The tray is the cupboard's ceiling and the inverter bay's floor; 300 a year. Datum: cabinet middle, front face, floor. Underside z = 645.

- Posts below: x ±500 to ±548.5, y 0 to 30. Bulkhead: y = 705, up to z = 656.5 as a dam. Side panels: x = ±527.
- Deck: inner faces y = 1.5, x = ±548.5, with 0.8 shims; M4 at y 15, z 666.
- Inverters (±215, 320 and 608): M3 at ±95, ±74.
- Main board (0, 640): standoffs ±75, ±40. Station boards (±400, 160 and 455): ±40, ±75, plus one at (-40, -13) right, (40, 13) left.
- Catches: M3 at x ±32.5, ±67.5, y 28.6. Speaker: M3 at (505, 389 and 497).
- Pump boxes, M3 from above: (±342, 100, 464, 672), (±440, 37).
- Door pivots, 6 mm: (±484, 10).
- Cable grommets, 35 mm: (±400, 270 and 565).
- Hose tubes, 28 mm: (458, 332.5 and 662.5), (-458, 265.5 and 595.5).

Spilt liquid must drain.

This is one sheet with many jobs, so I keep it to a single 1.5 mm 304 blank: the laser places nearly every hole in one set-up, and the brake adds the edges.

The sides turn down at x = ±527, where they back the side panels. The rear turns down against the bulkhead for welding. The front turns up 31 mm behind the deck's front. Between y = 5.5 and 30 the tray widens to two upright ears at x = ±547.7. They carry the deck's M4 nuts and leave exactly the shim's 0.8 mm.

The hose tubes pass through 34 mm holes. That leaves a 3 mm ring round each, so a spill runs down outside the tube. The sheet has no fall toward these holes, so a shallow film stays behind; the boards' undersides stand 6.5 mm above the sheet. Fixings on top use pressed-in nuts and standoffs, so boards, inverters and speaker are screwed down from above with no hand on the underside. Door pivots get 6.3 mm holes, 0.3 mm over their shoulders.

CAD program (CadQuery, mm):

```python
"""Tray. Ceiling of the cupboard and floor of the inverter bay."""

import cadquery as cq

SHEET = 1.5
M3 = 3
M4 = 4
M5 = 5
M6 = 6
CLEAR = {M3: 3.4, M4: 4.5, M5: 5.5, M6: 6.6}
CLINCH = {M3: 4.2, M4: 5.4, M5: 6.4, M6: 8.7}
RELIEF = 4  # a flange stops this far short of a neighbouring flange's outside
HALF = 550
TRAY = 645
INSIDE = HALF - SHEET
TRAY_TOP = TRAY + SHEET
FRAME = 527  # the side panels lie on this
POST_DEEP = 30
BAY = 705  # the rear service bay begins
TRAY_UP = TRAY + 31
TRAY_DOWN = TRAY - 22
DECK_SHIM = 0.8  # the deck drops over the frame with so much room a side
DECK_SEAT = INSIDE - DECK_SHIM
DECK_SCREWS = [(15, 666), (439, 819)]
BOX_SCREWS = [(342, 100), (342, 464), (342, 672), (440, 37)]
DOOR_DEEP = 20
PIVOT_X = 484
PIVOT_Y = 10
PIVOT_HOLE = 6.3
STRIKE, CATCH_POLES = (40, 12, 1.2), 7.4
CATCH_X, CATCH_Y, CATCH_SCREWS = 50, DOOR_DEEP + STRIKE[2] + CATCH_POLES, [(-17.5, 0), (17.5, 0)]
HINGE_X = 446
ROWS = (299, 629)
RISER_AT = (-12, -33.5)
DRAIN_D = 34
INVERTER_X, INVERTER_YS, INVERTER_SCREWS = 215, (320, 608), [(a * 95, b * 74) for a in (-1, 1) for b in (-1, 1)]
STANDOFF_D = 4.2
STATION_BOARD, STATION_BOARD_X, MAIN_BOARD, MAIN_Y = (160, 90), 400, (160, 90), 640
STATION_HOLES = [(a * (STATION_BOARD[0] / 2 - 5), b * (STATION_BOARD[1] / 2 - 5)) for a in (-1, 1) for b in (-1, 1)] + [(13, -40)]
MAIN_HOLES = [(a * (MAIN_BOARD[0] / 2 - 5), b * (MAIN_BOARD[1] / 2 - 5)) for a in (-1, 1) for b in (-1, 1)]
BOARD_YS, TRAY_WAY_YS = (160, 455), (270, 565)  # the station boards stand on the tray, over the pump boxes
SPEAKER_X, SPEAKER_Y, SPEAKER_SCREWS = 505, 443, [(0, -54), (0, 54)]
TRAY_WAY_D = 35
BEND_IN, BEND_OUT = SHEET, 2 * SHEET  # radii of a fold


def moved(spots, a=0, b=0):
    return [(x + a, y + b) for x, y in spots]


def both(spots):
    """Spots of the right side, and their mirror."""
    return [(s * x, y) for s in (-1, 1) for x, y in spots]


def place(x, y, turn=0):
    return cq.Location((x, y, 0), (0, 0, 1), turn)


def plan(places, spots):
    """Where spots, given in each of the places, lie seen from above."""
    return [(at * cq.Location((x, y, 0))).toTuple()[0][:2] for at in places for x, y in spots]


def channel(half, back, rim, start, end):
    """Folded channel from start to end along Y, its back's outside at one height and its flanges' rims at another."""
    s = 1 if rim > back else -1
    inner = half - SHEET
    return (
        cq.Workplane("XZ", origin=(0, end, 0))
        .moveTo(-half, rim)
        .lineTo(-half, back + s * BEND_OUT)
        .tangentArcPoint((BEND_OUT, -s * BEND_OUT))
        .lineTo(half - BEND_OUT, back)
        .tangentArcPoint((BEND_OUT, s * BEND_OUT))
        .lineTo(half, rim)
        .lineTo(inner, rim)
        .lineTo(inner, back + s * (SHEET + BEND_IN))
        .tangentArcPoint((-BEND_IN, -s * BEND_IN))
        .lineTo(-inner + BEND_IN, back + s * SHEET)
        .tangentArcPoint((-BEND_IN, s * BEND_IN))
        .lineTo(-inner, rim)
        .close()
        .extrude(end - start)
    )


STATIONS = [place(s * HINGE_X, y, 90 + 90 * s) for s in (-1, 1) for y in ROWS]
STATION_BOARDS = [place(s * STATION_BOARD_X, y, -90 * s) for s in (-1, 1) for y in BOARD_YS]

INVERTER_HOLES = plan([place(s * INVERTER_X, y) for s in (-1, 1) for y in INVERTER_YS], INVERTER_SCREWS)
CATCH_HOLES = both(moved(CATCH_SCREWS, CATCH_X, CATCH_Y))
SPEAKER_HOLES = moved(SPEAKER_SCREWS, SPEAKER_X, SPEAKER_Y)
TRAY_WAYS = both([(STATION_BOARD_X, y) for y in TRAY_WAY_YS])

up, down, end, slit = TRAY_UP, TRAY_DOWN, BAY - RELIEF, TRAY_TOP - RELIEF

# floor, with the front flange up and the rear flange down
tray = (
    cq.Workplane("YZ")
    .moveTo(SHEET, up)
    .lineTo(SHEET, TRAY + BEND_OUT)
    .tangentArcPoint((BEND_OUT, -BEND_OUT))
    .lineTo(BAY - SHEET - BEND_IN, TRAY)
    .tangentArcPoint((BEND_IN, -BEND_IN))
    .lineTo(BAY - SHEET, down)
    .lineTo(BAY, down)
    .lineTo(BAY, TRAY_TOP - BEND_OUT)
    .tangentArcPoint((-BEND_OUT, BEND_OUT))
    .lineTo(2 * SHEET + BEND_IN, TRAY_TOP)
    .tangentArcPoint((-BEND_IN, BEND_IN))
    .lineTo(2 * SHEET, up)
    .close()
    .extrude(FRAME - RELIEF, both=True)
)

tray = tray.union(channel(FRAME, TRAY_TOP, down, POST_DEEP + 3, end))
for x in (-FRAME, FRAME - SHEET):  # the side flanges run on behind the panels' rear edges
    tray = tray.union(
        cq.Workplane("YZ", origin=(x, 0, 0))
        .polyline([(end, down), (BAY, down), (BAY, TRAY_TOP), (end + SHEET, TRAY_TOP), (end + SHEET, slit), (end, slit)])
        .close()
        .extrude(SHEET)
    )
tray = tray.union(channel(DECK_SEAT, TRAY, up, SHEET + RELIEF, POST_DEEP))

tray = tray.cut(cq.Workplane("YZ").pushPoints(DECK_SCREWS[:1]).circle(CLINCH[M4] / 2).extrude(HALF, both=True))
for spots, d in (
    (INVERTER_HOLES + CATCH_HOLES + SPEAKER_HOLES, CLINCH[M3]),
    (both(BOX_SCREWS), CLEAR[M3]),
    (both([(PIVOT_X, PIVOT_Y)]), PIVOT_HOLE),
    (moved(MAIN_HOLES, 0, MAIN_Y) + plan(STATION_BOARDS, STATION_HOLES), STANDOFF_D),
    (TRAY_WAYS, TRAY_WAY_D),
    (plan(STATIONS, [RISER_AT]), DRAIN_D),
):
    tray = tray.cut(cq.Workplane("XY", origin=(0, 0, TRAY)).pushPoints(spots).circle(d / 2).extrude(SHEET))

result = tray
```
